Design the pull rod that keeps a scraper's side wing pressed outward. Each robot has two; the yearly need is 600. All distances run along the rod from the clevis pin at the wing's lever.

The clevis is a standard M10 one: its threaded end face is at 60 mm, the thread is 20 mm deep, and a 5 mm lock nut goes behind it. The rod slides in a plastic guide with a 12.4 mm bore, from 461 to 471 mm. A compression spring stands on the guide at 471 mm. It is 218 mm long when free and 165 mm when fitted, and it pushes on a 2.5 mm washer and two 6 mm nuts with a 5.5 mm sleeve between them. The washer and the first nut must go on while the spring is slack; the sleeve and the second nut follow once it is drawn down.

When the wing folds, the rod is drawn 42 mm towards the clevis, and the pull grows from 156 to 279 N. The opposite wing's rod needs the space beyond 760 mm. Damp, with splashed manure.

The pull is small: 279 N is about 5 MPa in an M10 core. Sliding and assembly set the sizes. A 12 mm bright bar in 303 stainless fits the guide as it comes, so only the ends are machined.

The spring end is threaded M12 on the bar's full diameter, for 70 mm. The rod ends 700 mm from the clevis pin. With the spring at its free length the washer's far face is at 691.5 mm, so the first nut can start by hand and then draw the spring down to 165 mm. The thread begins at 630 mm. When the wing folds it moves to 588 mm, still far from the guide, so it cannot file the plastic.

The other end is turned down to M10 for 22 mm: 14 mm in the clevis, 5 mm for the lock nut and 3 mm to spare. That makes the rod 654 mm long. Both ends have 1 mm chamfers.

The part in build123d (millimetres):

```python
"""Wing rod. z = 0 is the spring end, 700 mm from the clevis pin, and z runs towards the clevis."""

from build123d import *

ROD_D = 12
ROD_END = 700
CLEVIS_L = 60
CLEVIS_GRIP = 14


def outline(*points):
    """A face through the points; a third number rounds that corner."""
    face = Face(Wire.make_polygon([p[:2] for p in points]))
    face = face if face.normal_at().Z > 0 else -face
    for u, v, radius in (p for p in points if len(p) == 3):
        face = face.fillet_2d(radius, [face.vertices().sort_by_distance((u, v, 0))[0]])
    return face


def turned(*points):
    """Half the section of a turned piece, through (diameter, z) corners; a third number chamfers that corner."""
    ring, cut = [Vector(p[0] / 2, p[1]) for p in points], []
    for k, p in enumerate(points):
        neighbours = (ring[k - 1], ring[(k + 1) % len(ring)])
        cut += [ring[k] + (n - ring[k]).normalized() * p[2] for n in neighbours] if len(p) == 3 else [ring[k]]
    return Plane.XZ * outline(*((p.X, p.Y) for p in cut))


ROD_L = ROD_END - CLEVIS_L + CLEVIS_GRIP
ROD_TIP = 22

with BuildPart() as rod:
    revolve(turned((0, 0), (ROD_D, 0, 1), (ROD_D, ROD_L - ROD_TIP, 1), (10, ROD_L - ROD_TIP), (10, ROD_L, 1), (0, ROD_L)), Axis.Z)

result = rod.part
```
